A small outdoor actuator on a petrol-driven model car has a joint round its gear room. Something must keep dust, spray, petrol and lithium grease on their own sides of it.

- The joint has a closed groove. Its outer wall measures 63.4 x 28.4 mm with 1.2 mm corners, its inner wall 60.8 x 26.1 mm.
- When the case is shut, a flat tongue leaves a space 0.78 mm high in the groove. The case seats plastic on plastic, so this height is fixed.
- Two 2 mm screws pass down through the groove at x = -7.7, y = ±12.5 mm from its middle. There the groove widens inward round each screw to a radius of 1.99 mm. Water must not creep down the screws.
- The plastic rim is only 0.8 mm thick and must not be forced outward.
- It is laid in by hand, and the case may be reopened for service.
- 20,000 a year.

Petrol and grease point to nitrile rubber, pressed in a mould as one closed ring. A cut length of cord would leave a joint to leak and would have no eyes for the screws.

The section is 0.8 mm wide and 1 mm high. Closing the groove to 0.78 mm squeezes it by 22 %. Rubber changes shape but hardly changes volume, so the groove needs spare room: 0.2 mm chamfers bring the section to 0.72 mm², against 0.89 mm² at the narrow sides. It fills about 80 % there and doesn't push the thin rim outward.

The ring is 63 x 28 mm outside, 0.2 mm clear of the groove's outer wall, so it drops in without stretching. At the two screws it widens into eyes of 1.8 mm radius with 2.1 mm holes. The tongue presses these too, so each screw is sealed by the same piece. Top and bottom are alike, and it can't be laid in upside down.

The part in CadQuery (millimetres):

```python
"""Case gasket."""

import math
import cadquery as cq

LENGTH, WIDTH, CORNER_R = 65, 30, 2
TOP_SCREW_X = -7.7
TOP_SCREW_Y = 12.5
WALL = 1.9
GASKET_W = 0.8
GASKET_H = 1
GASKET_EDGE = 0.2
GASKET_INSET = 1.4
TOP_SCREW_D = 2
TOP_POST_R = 1.95
TOP_SCREWS = [(TOP_SCREW_X, j * TOP_SCREW_Y) for j in (-1, 1)]


def top_posts(r):
    """The two posts round the top screws, which run into the side walls."""
    return (
        cq.Workplane("XY")
        .pushPoints([(x, y + math.copysign(WALL, y)) for x, y in TOP_SCREWS])
        .slot2D(2 * WALL + 2 * r, 2 * r, 90)
        .extrude(GASKET_H, both=True)
    )


def band(outer, inner, top_post_r):
    """A closed strip along the case's walls, between two insets (at the ends, at the sides); it widens round the posts of the top screws."""
    inside = (
        cq.Workplane("XY")
        .box(LENGTH - 2 * inner[0], WIDTH - 2 * inner[1], GASKET_H)
        .edges("|Z")
        .fillet(0.8)
        .cut(top_posts(top_post_r))
    )
    inside = (
        inside.edges("|Z")
        .filter(
            lambda e: abs(e.Center().x - TOP_SCREW_X) < 2 * top_post_r
            and abs(abs(e.Center().y) - WIDTH / 2 + inner[1]) < 1e-4
        )
        .fillet(0.3)
    )
    return (
        cq.Workplane("XY")
        .box(LENGTH - 2 * outer[0], WIDTH - 2 * outer[1], GASKET_H)
        .edges("|Z")
        .fillet(CORNER_R - outer[1])
        .cut(inside)
    )


def gasket(inset, eye_r):
    """A cord of eight-sided section along the case's walls, with eyes for the top screws."""
    screw_holes = (
        cq.Workplane("XY")
        .pushPoints(TOP_SCREWS)
        .circle((TOP_SCREW_D + 0.1) / 2)
        .extrude(GASKET_H, both=True)
    )
    return (
        band((inset - GASKET_W / 2,) * 2, (inset + GASKET_W / 2,) * 2, eye_r)
        .faces("|Z")
        .edges()
        .chamfer(GASKET_EDGE)
        .cut(screw_holes)
    )


# It lies under the top case's tongue; its eyes seal round the top screws
result = gasket(GASKET_INSET, TOP_POST_R - 0.15)
```
